The side frame of a folding power wheelchair is a hollow beam in two halves. This is the right outer half. Positions are (forward from the rear axle, up from the floor), in mm.

- It clamps two 18 mm tongues, centred on the joint plane, against the inner half. Four M8 screws come from the inner half and reach 11.5 past the joint plane.
- Rear tongue: screws at (274, 428) and (368, 397); corners near (263, 406), (382, 372), (392, 413), (247, 460). It leaves rearwards.
- Front tongue: screws at (514, 348) and (548, 317); it leaves downwards and forwards, and ends round (588, 298) with radius 13.5.
- On this half's side the tongues' holes are at least 13.3 across.
- Two M8 screw heads, 13 across, stand 8 high on the rear tongue's outer face at (302, 413) and (332, 403).
- Load on this half: 140 N m of bending just ahead of the rear tongue.
- The front fender sweeps 171 round an axle that moves from (690, 152) to (702, 179).
- With the chair folded, the rear leg lies about 5 under this half's lower edge, and the rear wheel's fender starts 28 out from the joint plane.
- Outdoors, often knocked; visible. 3,000 a year.

The load is bending between two tongues, so depth counts and bulk doesn't. I make an open shell 22 mm deep with 3 mm walls, die-cast in A380 and painted. At 3,000 a year a die is worth having, and it gives ribs, bosses and the rounded outer edge in one shot. Ahead of the rear tongue the section is about 60 mm high; 140 N m on roughly 4,000 mm³ is near 35 MPa.

Each screw boss has a shoulder that bears on the tongue's outer face, 9 mm from the joint plane. A narrower spigot, 12.5 mm at its tip and 13.0 at its root, goes on into the tongue's hole. It gives the M8 thread its depth: the screw engages over 11.5 mm.

The rim is notched with 0.7 mm of room round the tongues. Two slanting ribs brace the open length between them. A panel 0.8 mm deep is sunk into the outer face, and leaves 2.2 mm of wall there. The holes are cored, then drilled out to 6.8 mm and tapped in a jig.

The part in CadQuery (millimetres):

```python
"""Right outer member.

X runs forward from the rear axle, Y up from the floor and Z outward from the chair's middle plane; the joint plane is at Z = 223.
"""

import math
import cadquery as cq


def polar(r, angle, about=(0, 0)):
    return about[0] + r * math.cos(math.radians(angle)), about[1] + r * math.sin(math.radians(angle))


def local(origin, angle, u, v=0):
    """The point that lies u along and v to the left of a line through origin."""
    return polar(v, angle + 90, polar(u, angle, origin))


def swung(point, about, angle):
    return local(about, angle, point[0] - about[0], point[1] - about[1])


def eye(at, r):
    """In an outline: a round lug about a point. The other entries are corners: x, y, radius."""
    return at[0], at[1], r, "eye"


def box(x0, x1, y0, y1, r):
    return [(x0, y0, r), (x1, y0, r), (x1, y1, r), (x0, y1, r)]


def slot(a, b, width):
    return [eye(a, width / 2), eye(b, width / 2)]


DRAFT = 1.5
WALL = 3
RIB = 3
FOLD, FOLD_RANGE = (120, 425), 90
ARM_PIVOT = (206, 508)
DAMPER_TOP = (588, 298)
MEMBER_W, MEMBER_HALF, MEMBER_EDGE, TONGUE_HALF = 223, 22, 12, 9
TONGUE_OUT = MEMBER_W + TONGUE_HALF
MEMBER = [(254, 405, 36), (492, 324, 80), (528, 268, 15), (594, 324, 15), (516, 385, 110), (241, 466, 20)]
MEMBER_PANEL = [(275, 414, 12), (420, 363, 10), (462, 365, 4), (464, 386, 4), (268, 444, 8)]
REAR_TIES, FRONT_TIES = [(274, 428), (368, 397)], [(514, 348), (548, 317)]  # screws that join the two halves; they end inside this one
KNUCKLE_HEAD = [eye(FRONT_TIES[0], 17), (536, 284, 30), (523, 240, 30), (526, 204, 8), (550, 204, 6), (550, 246, 10), (573, 256, 10), eye(DAMPER_TOP, 13.5)]
FOLD_STOP = 165  # direction of the faces that carry the rider
LEG_STOP = [(103, 398), (110, 346)]  # the face of the leg that meets the bracket when folded
BRACKET = [eye(FOLD, 24), (*swung((LEG_STOP[0][0] - 0.3, LEG_STOP[0][1] + 2), FOLD, FOLD_RANGE), 6), (*swung((112.2, 329), FOLD, FOLD_RANGE), 40), (263, 406, 60), (382, 372, 10),
           (392, 413, 10), (247, 460, 24), eye(ARM_PIVOT, 26), (151, 497, 20), (143, 452, 12), (92, 454, 14), (*local(FOLD, FOLD_STOP, 39, 0.45), 2), (*local(FOLD, FOLD_STOP, 25.5, 0.45), 4)]
PITCH = 1.25  # M8, ISO metric coarse


def outline(points, inset=0.0, z=0.0):
    """A closed wire of lines and tangent arcs through points, anticlockwise, moved in by inset."""
    lines = []
    for a, b in zip(points, points[1:] + points[:1]):
        ra, rb = (p[2] if len(p) > 3 else 0 for p in (a, b))
        span = cq.Vector(b[0] - a[0], b[1] - a[1])
        heading = math.atan2(span.y, span.x) - math.asin((rb - ra) / span.Length)
        way = cq.Vector(math.cos(heading), math.sin(heading))
        left = cq.Vector(-way.y, way.x)
        lines.append((cq.Vector(a[0], a[1]) + left * (inset - ra), way, left))
    corners = []
    for p, (p0, way0, left0), (p1, way1, left1) in zip(points, lines[-1:] + lines, lines):
        turn = math.atan2(way0.cross(way1).z, way0.dot(way1))
        if len(p) > 3:
            turn %= math.tau
            r, centre = p[2] - inset, cq.Vector(p[0], p[1])
        else:
            r = math.copysign(p[2], turn) - inset
            start = p0 + left0 * r
            centre = start + way0 * ((p1 + left1 * r - start).dot(left1) / way0.dot(left1))
        middle = left0 * math.cos(turn / 2) - way0 * math.sin(turn / 2)
        corners.append([centre - side * r for side in (left0, middle, left1)])
    last = corners[-1][2]
    path = cq.Workplane("XY", origin=(0, 0, z)).moveTo(last.x, last.y)
    for start, middle, end in corners:
        path = path.lineTo(start.x, start.y).threePointArc((middle.x, middle.y), (end.x, end.y))
    return path.close().val()


def slab(points, z0, z1, inset=0.0, edge=0.0, draft=DRAFT):
    """The outline drawn from z0 to z1, narrowing by the draft, with the edge at the top rounded."""
    lean = abs(z1 - z0) * math.tan(math.radians(draft))
    solid = cq.Workplane(obj=cq.Solid.makeLoft([outline(points, inset, z0), outline(points, inset + lean, z1)], True))
    return solid.faces(">Z").edges().fillet(edge) if edge else solid


def peg(at, d, z0, z1, draft=DRAFT):
    """A boss or core pin, d across at z0, narrowing toward z1."""
    height = abs(z1 - z0)
    tip = d / 2 - height * math.tan(math.radians(draft))
    return cq.Workplane(obj=cq.Solid.makeCone(d / 2, tip, height, cq.Vector(*at, z0), cq.Vector(0, 0, z1 - z0)))


def rib(a, b, z0, z1, thickness=RIB):
    return slab(slot(a, b, thickness), z0, z1, draft=1)


def boss(at, d, root, tip):
    """A boss that is d across at its tip."""
    return peg(at, d + 2 * abs(tip - root) * math.tan(math.radians(DRAFT)), root, tip)


def tapped_hole(d, depth, sink):
    """What drill and tap take away; a thread is drawn at its major diameter."""
    r, lead = d / 2, (sink - d) / 2
    drill, end = r - PITCH / 2, depth + 2.5 * PITCH
    profile = [(0, 0), (r + lead, 0), (r, lead), (r, depth), (drill, depth), (drill, end), (0, end + 0.6 * drill)]
    return cq.Workplane("XZ").polyline(profile).close().revolve(360, (0, 0, 0), (0, 1, 0))


face, ties = MEMBER_W + MEMBER_HALF, REAR_TIES + FRONT_TIES

# what the core takes out; the ribs stay standing in it
room = (
    slab(MEMBER, MEMBER_W, face - WALL, inset=WALL, edge=MEMBER_EDGE - WALL)
    .cut(rib((395, 352), (440, 412), face, TONGUE_OUT + 1))
    .cut(rib((440, 412), (482, 322), face, TONGUE_OUT + 1))
)
part = slab(MEMBER, MEMBER_W, face, edge=MEMBER_EDGE).cut(room)

# where the tongues of bracket and knuckle pass through the rim
for shape in (BRACKET, KNUCKLE_HEAD, box(235, 263.5, 395, 465, 1)):
    part = part.cut(slab(shape, MEMBER_W, TONGUE_OUT + 0.3, inset=-0.7))

for at in ties:
    part = part.union(boss(at, 16.5, face - 2, TONGUE_OUT)).union(boss(at, 12.5, TONGUE_OUT + 1, MEMBER_W))
for at in ties:
    part = part.cut(peg(at, 6.4, MEMBER_W, face - WALL, draft=1))
part = part.cut(slab(MEMBER_PANEL, face, face - 0.8, draft=40))

for at in ties:
    part = part.cut(tapped_hole(8, 13.5, 8.6).translate((*at, MEMBER_W)))

result = part
```
